Between a robot's shoulder and elbow, this link carries everything beyond it plus a 3 kg payload. Heights are from the shoulder axis, and y runs across from the middle plane. A reducer drives it at y = 20, with twelve M4 screws on a 57 mm circle; a ball bearing, 68 mm outside and 12 mm wide, supports it from y = −50. The shoulder's cheeks stand at ±52. The elbow axis is 290 mm up. Its reducer sits at y = 52, with a 74 mm body and twelve M3 on 84 mm; its 60 mm motor lies 147 mm lower and 27 mm back. A removable cheek closes the near side at y = −64. The elbow turns from 60° below level to 180° up, and when folded the forearm needs a free radius of 86 mm. Peak torques are 157 N m at the shoulder and 82 N m at the elbow. 40 a year.

A motor, two reducers, a bearing and wires must fit inside, so the link is a hollow shell. Milled from solid it would start as a block of about 23 kg for a part of about 2.5 kg. At 40 a year a sand pattern pays and a die does not. I cast it in A356 round two cores, with 4.5 mm walls and a draft of 2 in 100.

The lower barrel is 100 mm wide, which leaves 2 mm to each shoulder cheek. The fork is open on the near side, so the elbow goes in sideways before the removable cheek closes it.

Where the elbow's stop pads stand, the wall is 9 mm. High up it runs on into the far cheek, which feeds it with metal in the mould. A hollow in the front gives the folded forearm its room.

The bearing's outer ring turns with the link, so its seat is tight at 67.98 mm. Seats and faces are milled from both sides.

The model, in CadQuery:

```python
"""Upper arm."""

import math
import cadquery as cq

DRAFT = 0.02  # slope of the patterns, which are drawn along y
STOCK = 2  # on cast faces that are milled
WALL = 4.5  # of the castings
LEAD = 0.5  # lead-in chamfers
CLEAR = {3: 3.4, 4: 4.5, 5: 5.5, 6: 6.6, 8: 9, 10: 11}
TIGHT = {4: 3.98, 5: 4.98, 6: 5.98, 8: 7.98}  # reamers for pressed pins
WASHER_T = 0.5
SPOT, SPOT_STOCK = {3: 6.5, 4: 8.5}, 1.5  # spot faces under the washers
ZERO_PIN = 4  # the gauge pin with which J1, J2 and J3 are set to zero
J2_X, J2_Z = 20, 176  # from the shoulder's underside
UPPER_ARM = 290
J4_Z = 20
FOREARM = 285
J4_X = 139  # the forearm's rear face, from J3
UNIT_25 = dict(od=115, out=21, length=55.5, out_d=76, out_pcd=57, out_n=12, out_m=4)
UNIT_20 = dict(od=95, pcd=84, n=12, body=74, out=19, length=51.5)
PILOT = 2  # depth to which a link is centred on a reducer's output
FRAME_60 = dict(frame=60, belt_z=17)
SOCKET_H = 4  # the motors' socket blocks
BELT_5M = dict(pitch=5, width=9)
STAGE_3 = dict(belt=BELT_5M, small=24, large=32, teeth=88)
SUPPORT = dict(od=68, width=12, seat=67.98, shoulder=65.6)  # bearing 6909: tight outside, sliding on 45 g6
GRIPS = {"J2": 9}  # from a reducer's output to the heads of its screws


def pitch_radius(belt, teeth):
    return teeth * belt["pitch"] / (2 * math.pi)


def centres(stage):
    """Distance between a belt's two axes."""
    step = pitch_radius(stage["belt"], stage["large"] - stage["small"])
    free = stage["belt"]["pitch"] * (stage["teeth"] - (stage["small"] + stage["large"]) / 2)
    return round((free + math.sqrt(free ** 2 - 8 * step ** 2)) / 4, 2)


def input_end(unit):
    """How far the input end of a hollow unit lies behind its seat."""
    return unit["length"] - unit["out"] - 1


def belt_plane(unit, belt):
    return input_end(unit) + 1 + belt["width"] / 2


CHEEK_2 = 63  # the drive cheek's outer face
J2_SEAT = CHEEK_2 + FRAME_60["belt_z"] - belt_plane(UNIT_25, BELT_5M)
EAR_SLOTS = [(u, v) for u in (-14.5, 14.5) for v in (-38, 38)]
PAD_STUD = (5, 6)
PAD_WALL = 9  # of the castings where a pad stands or strikes
KNEE = (-27, 142)
BARREL_LINE = [(0, 0, 67), (280, 170, -252), (-28, 140, 56), (316, 107, 400)]
UPPER_LINE = [(*KNEE, 54), (229, 172, -200), (0, UPPER_ARM, 53), (270, 150, 351)]
WEB_LINE = [(-100, 217, 10), (-36, 187, -20), (48, 153, 10), (78, 360, 10), (-100, 360, 10)]  # the room in which the elbow swings
WEB_FEED_Z = 186  # above the J3 motor's screws the pads' wall runs on into the far cheek, which feeds it
FOLD = dict(angle=62.5, rear=86, front=81, edge=30)  # a hollow in the front lets the forearm turn while J3 lies on its pad
BARREL_Y, FLARE_R, FLARE_FOOT = 50, 81, 57  # outside its foot the flare passes between the shoulder's cheeks
FORK_3, LAP_3, CHEEK_3 = 56, 64, 72
J3_SEAT = CHEEK_3 + FRAME_60["belt_z"] - belt_plane(UNIT_20, BELT_5M)
J3_MOTOR = (KNEE[0], round(UPPER_ARM - math.sqrt(centres(STAGE_3) ** 2 - KNEE[0] ** 2), 2))
CHEEK_3_SCREWS = [(-56, 110), (2, 110), (14, 156), (-63, 194), (-34, 195)]
CHEEK_3_DOWELS = [(-70, 160), (-27, 98)]
UPPER_COVER_SCREWS = [(-70, 129), (16, 129), (-63, 222), (24, 222), (0, 334)]


def side(y, x=0, z=0):
    """The side view's workplane at y; it extrudes towards -y."""
    return cq.Workplane("XZ", origin=(x, y, z))


def turned(profile, z=0):
    """The solid of revolution of (radius, y) points."""
    return cq.Workplane("XY", origin=(0, 0, z)).polyline(profile).close().revolve(360, (0, 0, 0), (0, 1, 0))


def rod(y0, y1, d, x=0, z=0):
    return side(y0, x, z).circle(d / 2).extrude(y0 - y1)


def block(x0, x1, y0, y1, z0, z1):
    return cq.Workplane("XY", origin=(x0, y0, z0)).box(x1 - x0, y1 - y0, z1 - z0, centered=False)


def drilled(y, points, d, depth):
    """Holes from y towards -y, or towards +y if the depth is negative."""
    return side(y).pushPoints(points).circle(d / 2).extrude(depth)


def bored(y, d, depth, way, z=0):
    """A seat with a lead-in at its mouth, which opens towards way."""
    profile = [(0, -depth), (d / 2, -depth), (d / 2, -LEAD), (d / 2 + LEAD, 0), (0, 0)]
    return turned([(r, y + way * h) for r, h in profile], z)


def outline(circles, y, inset=0.0):
    """The side view's wire that runs round a row of circles, moved in by inset."""
    rounds = [(x, z, r - inset) for x, z, r in circles]
    normals = []
    for (ax, az, ra), (bx, bz, rb) in zip(rounds, rounds[1:] + rounds[:1]):
        normals.append(math.atan2(bz - az, bx - ax) - math.acos((ra - rb) / math.hypot(bx - ax, bz - az)))
    wire = side(y)
    for k, (x, z, r) in enumerate(rounds):
        way = math.copysign(1, r)
        sweep_angle = way * ((way * (normals[k] - normals[k - 1])) % (2 * math.pi))
        angles = [normals[k - 1] + f * sweep_angle for f in (0, 0.5, 1)]
        start, middle, end = [(x + r * math.cos(t), z + r * math.sin(t)) for t in angles]
        wire = wire.lineTo(*start) if k else wire.moveTo(*start)
        wire = wire.threePointArc(middle, end)
    return wire.close()


def frame_line(x0, x1, z0, z1, r):
    return [(x0 + r, z0 + r, r), (x1 - r, z0 + r, r), (x1 - r, z1 - r, r), (x0 + r, z1 - r, r)]


def slab(circles, y0, y1, inset=0.0):
    return outline(circles, y0, inset).extrude(y0 - y1)


def drafted(circles, y0, y1, inset=0.0):
    """A slab whose walls lean in from the parting."""
    levels = [y0, 0, y1] if y0 < 0 < y1 else [y0, y1]
    wires = [outline(circles, y, inset + DRAFT * abs(y)).val() for y in levels]
    return cq.Workplane(obj=cq.Solid.makeLoft(wires, True))


J2_ZERO = (-27, 227)


def motor_window(motor, depth):
    """The opening that passes a motor with its sockets, with room to tighten the belt along z."""
    half = motor["frame"] / 2 + 1
    window = side(CHEEK_3, *J3_MOTOR).rect(2 * half, 2 * half + 4).extrude(depth).edges("|Y").fillet(5)
    sockets = (
        side(CHEEK_3, J3_MOTOR[0], J3_MOTOR[1] - half)
        .rect(20, 2 * SOCKET_H + 3)
        .extrude(depth)
        .edges("|Y")
        .fillet(4.2)
    )
    return window.union(sockets)


J2_OUT = J2_SEAT - UNIT_25["out"]
J2_WASHERS = J2_OUT - GRIPS["J2"] + WASHER_T
J2_ZERO_SEAT = [(J2_ZERO[0] - J2_X, J2_ZERO[1] - J2_Z)]
ARM_BAR = (-33, 80)
WEB_EDGES = sorted(outline(WEB_LINE, 0).edges("%LINE").vals(), key=lambda edge: edge.Center().z)[:2]
J3_PADS = [
    cq.Plane(edge.positionAt(t), cq.Vector(0, 1, 0), edge.tangentAt(t).cross(cq.Vector(0, 1, 0)))
    for edge, t in zip(WEB_EDGES, (0.52, 0.6))
]  # stop pads


def upper_arm_form():
    # the sides swell from the barrel to the covers
    flare = (
        cq.Workplane("XY", origin=(KNEE[0], 0, KNEE[1]))
        .moveTo(0, 0)
        .lineTo(FLARE_R, 0)
        .lineTo(FLARE_R, BARREL_Y - 0.1)
        .lineTo(FLARE_FOOT, BARREL_Y + 1)
        .tangentArcPoint((52, BARREL_Y + 5), relative=False)
        .lineTo(0, BARREL_Y + 5)
        .close()
        .revolve(360, (0, 0, 0), (0, 1, 0))
        .mirror("XZ", union=True)
    )
    return (
        drafted(BARREL_LINE, -BARREL_Y, BARREL_Y)
        .faces("<Y or >Y")
        .edges()
        .fillet(5)
        .union(drafted(BARREL_LINE, -70, 70, 4).intersect(flare))
        .union(drafted(UPPER_LINE, -LAP_3 - STOCK, CHEEK_3 + STOCK))
    )


def fold_room(wall=0.0):
    """The room in which the forearm's covers turn about J4 when the arm is folded."""
    rear = J4_X - wall
    return (
        cq.Workplane("XZ")
        .polyline([(rear, 0), (rear, FOLD["rear"] + wall), (FOREARM, FOLD["front"] + wall), (FOREARM, 0)])
        .close()
        .revolve(360, (0, 0, 0), (1, 0, 0))
        .faces("<X")
        .edges()
        .fillet(FOLD["edge"] + wall)
        .translate((0, 0, J4_Z))
        .rotate((0, 0, 0), (0, 1, 0), FOLD["angle"])
        .translate((0, 0, UPPER_ARM))
    )


def upper_arm_core():
    """The room inside the upper arm, the gap of its fork and the hollow in its front."""
    core = (
        slab(BARREL_LINE, WALL - BARREL_Y, BARREL_Y - WALL, WALL + 0.5)
        .faces("<Y or >Y")
        .edges()
        .fillet(4)
        .union(slab(UPPER_LINE, 10 - LAP_3, CHEEK_3 - 9, WALL + 1))
    )
    core = (
        core.cut(slab(WEB_LINE, -80, 80, -WALL))
        .cut(slab(WEB_LINE, -30, 80, -PAD_WALL).cut(block(-100, 100, 30, 90, 0, WEB_FEED_Z)))
        .cut(fold_room(WALL))
        .cut(rod(J2_OUT - 4, 80, UNIT_25["od"] + 14))
        .cut(rod(-80, 15 - BARREL_Y, SUPPORT["od"] + 12))
        .cut(rod(-80, 80, 8, *ARM_BAR))
        .cut(rod(J2_WASHERS - SPOT_STOCK, J2_WASHERS + 70, UNIT_25["out_d"] + 8))
        .cut(drilled(-BARREL_Y, J2_ZERO_SEAT, 12, -10))
    )
    gap = drafted(WEB_LINE, -LAP_3 - 24, FORK_3 + 0.5).cut(rod(J3_SEAT - STOCK, 80, UNIT_20["od"], z=UPPER_ARM))
    hollow = fold_room().intersect(drafted(frame_line(0, 80, 50, 170, 10), -BARREL_Y, BARREL_Y))
    out = J2_OUT + PILOT + STOCK
    return (
        core.union(gap)
        .union(hollow)
        .union(turned([(0, out), (57, out), (57, BARREL_Y), (56, BARREL_Y + 24), (0, BARREL_Y + 24)]))
        .union(turned([(0, -74), (29.5, -74), (30.5, -BARREL_Y), (30.5, -20), (20, -20), (20, 30), (0, 30)]))
        .union(drafted(frame_line(-53, -1, 120, 179, 10), -LAP_3 - 24, 0))
        .union(drafted(frame_line(-53, -1, 120, 166, 10), 0, CHEEK_3 + 24))
        .union(turned([(0, 40), (35.5, 40), (34, CHEEK_3 + 24), (0, CHEEK_3 + 24)], UPPER_ARM))
    )


arm = upper_arm_form().cut(upper_arm_core())

# milled faces and seats
arm = (
    arm.cut(block(-100, 100, CHEEK_3, 90, 60, 360))
    .cut(block(-100, 100, -90, -LAP_3, 60, 360))
    .cut(rod(J3_SEAT - 5, J3_SEAT, UNIT_20["od"] + 1, z=UPPER_ARM))
    .cut(rod(J2_OUT + PILOT, 70, UNIT_25["od"] + 3))
    .cut(bored(-BARREL_Y, SUPPORT["seat"], SUPPORT["width"], -1))
    .cut(bored(J2_OUT + PILOT, UNIT_25["out_d"], PILOT, 1))
    .cut(rod(-45, -30, SUPPORT["shoulder"]))
    .cut(bored(J3_SEAT, UNIT_20["body"], 30, -1, UPPER_ARM))
    .cut(motor_window(FRAME_60, CHEEK_3 - 60))
)

# the holes for the J2 reducer's output screws, with spot faces under their washers
washers = side(J2_WASHERS).polarArray(UNIT_25["out_pcd"] / 2, 0, 360, UNIT_25["out_n"])
arm = arm.cut(washers.circle(CLEAR[UNIT_25["out_m"]] / 2).extrude(-10))
washers = side(J2_WASHERS).polarArray(UNIT_25["out_pcd"] / 2, 0, 360, UNIT_25["out_n"])
arm = arm.cut(washers.circle(SPOT[UNIT_25["out_m"]] / 2).extrude(3))

# screws and pins
arm = (
    arm.cut(drilled(-BARREL_Y, J2_ZERO_SEAT, ZERO_PIN, -7))
    .cut(side(J3_SEAT, z=UPPER_ARM).polarArray(UNIT_20["pcd"] / 2, 15, 360, UNIT_20["n"]).circle(3 / 2).extrude(-9))
    .cut(side(CHEEK_3, *J3_MOTOR).pushPoints(EAR_SLOTS).circle(4 / 2).extrude(10))
    .cut(drilled(CHEEK_3, UPPER_COVER_SCREWS, 3, 7))
    .cut(drilled(-LAP_3, CHEEK_3_SCREWS, 4, -11))
    .cut(drilled(-LAP_3, CHEEK_3_DOWELS, TIGHT[5], -6))
)
for pad in J3_PADS:
    arm = arm.cut(cq.Workplane(pad).workplane(offset=1).circle(PAD_STUD[0] / 2).extrude(-PAD_WALL - 2))

result = arm
```
